- What it does: one of four feet under a 52 g quadcopter. It softens landings on hard floors and keeps the craft from sliding.
- Position: on a vertical axis, touching the ground at z = 0.
- It fits a rigid plastic floor from z = 5.5 to 6.5 with a 1.7 mm hole.
- Below that floor is a collar with a 2.7 mm bore, open at z = 3.6.
- Above it, a motor begins at z = 8.6 and must not be touched. The floor is the bottom of a cup with its rim at z = 19.4, which stays open above until the motor goes in, after the foot.
- Worst load: a 10 N thumb press straight down over one foot.
- It goes in from below by hand, without glue, and must not drop out in the post.
- Make 800,000 a year.

A soft part can hold itself in the hole, so the foot is a single peg of moulded TPE.

The 1.6 mm stem passes the 1.7 mm hole. Its head is 2.4 mm across, and has to squeeze through and spring out above the floor. The head tapers into a tail as a lead-in and ends at z = 7.7, which leaves 0.9 mm below the motor.

The tail is there to pull the foot through from above. Without it, the foot can't be counted on to go in by hand. The head must shrink to half its section to pass the hole, and a push from below squashes the soft stem behind it: only 11% shorter, the stem is 1.7 mm thick and jams. A pull makes the rubber thinner instead. The tail is 1.6 mm thick and 20 mm long, and its end is tapered to find the hole. When the head meets the floor, 6 mm of tail stands above the cup's rim to be gripped, and it stretches as it is pulled. The tail is cut off at z = 7.7, where it leaves the head, with narrow snips from above before the motor goes in.

The body is about 2.6 mm across and fits closely in the collar, which stops it from tipping. Its shoulder bears under the floor, so ground force goes into the housing and not into the head. The ground end is rounded.

The shoulder's flat ring is only about 1.5 mm². A 10 N press puts 6.5 MPa on it until the rubber spreads in the collar, so this needs a test.

The head is an undercut, so the mould parts along the peg's axis. The gate sits on the end of the tail, and is cut off with it.

CAD program (build123d, mm):

```python
"""Foot."""

import functools
import math
from build123d import *

ARC = "arc"  # marks a point as the middle of an arc between its neighbours
POD_Z = (5.5, 26.3)
POD_FLOOR = 6.5
COLLAR_Z = 3.6
FOOT_R = 1.27
FOOT_STEM, FOOT_BARB, FOOT_TOP, FOOT_PLAY = 1.6, 0.35, 7.7, 0.05  # the foot's stem is pulled through the floor until its head springs out
FOOT_TAIL = 20.0  # length of the tail that it is pulled by; cut off at FOOT_TOP before the motor goes in


def shifted(points, inset):
    """The outline's points, moved inward."""
    corners = [Vector(*p[:2]) for p in points]
    hand = math.copysign(1, sum(a.cross(b).Z for a, b in zip(corners, corners[1:] + corners[:1])))
    out = []
    for k, p in enumerate(corners):
        a, b = (Vector(0, 0, hand).cross(d).normalized() for d in (p - corners[k - 1], corners[(k + 1) % len(corners)] - p))
        q = p + (a + b) * (inset / (1 + a.dot(b)))
        out.append((q.X, q.Y, *points[k][2:]))
    return out


def outline(points, plane=Plane.XY, inset=0.0):
    """A sketch of lines and arcs through the points."""
    points = shifted(points, inset)
    with BuildSketch(plane) as sketch:
        with BuildLine():
            for k, p in enumerate(points):
                a, b = points[(k + 1) % len(points)], points[(k + 2) % len(points)]
                if len(p) == 2 and len(a) == 2:
                    Line(p, a)
                elif len(p) == 2:
                    ThreePointArc(p, a[:2], b)
        make_face()
    return sketch.sketch


def turned(profile, at=(0, 0)):
    """A body of revolution about a vertical axis, from points of radius and height."""
    with BuildPart() as body:
        revolve(outline(profile, Plane.XZ), Axis.Z)
    return body.part.moved(Pos(*at))


@functools.cache
def make_foot():
    """A soft peg with a round end. Its shoulder bears under the cup's floor, and its head above it."""
    r, stem, seat, head = FOOT_R, FOOT_STEM / 2, POD_Z[0], FOOT_STEM / 2 + FOOT_PLAY + FOOT_BARB
    with BuildPart() as foot:
        peg = [(0, 0), (0.25, 0), (0.95, 0.3, ARC), (r - 0.03, 1.0), (r + 0.03, COLLAR_Z), (r + 0.03, seat - 0.2), (r - 0.17, seat)]
        end = FOOT_TOP + FOOT_TAIL
        tail = [(stem, FOOT_TOP), (stem, end - 1.0), (stem - 0.3, end), (0, end)]
        add(turned(peg + [(stem, seat), (stem, POD_FLOOR), (head, POD_FLOOR), (head, POD_FLOOR + 0.3)] + tail))
    return foot.part


result = make_foot()
```
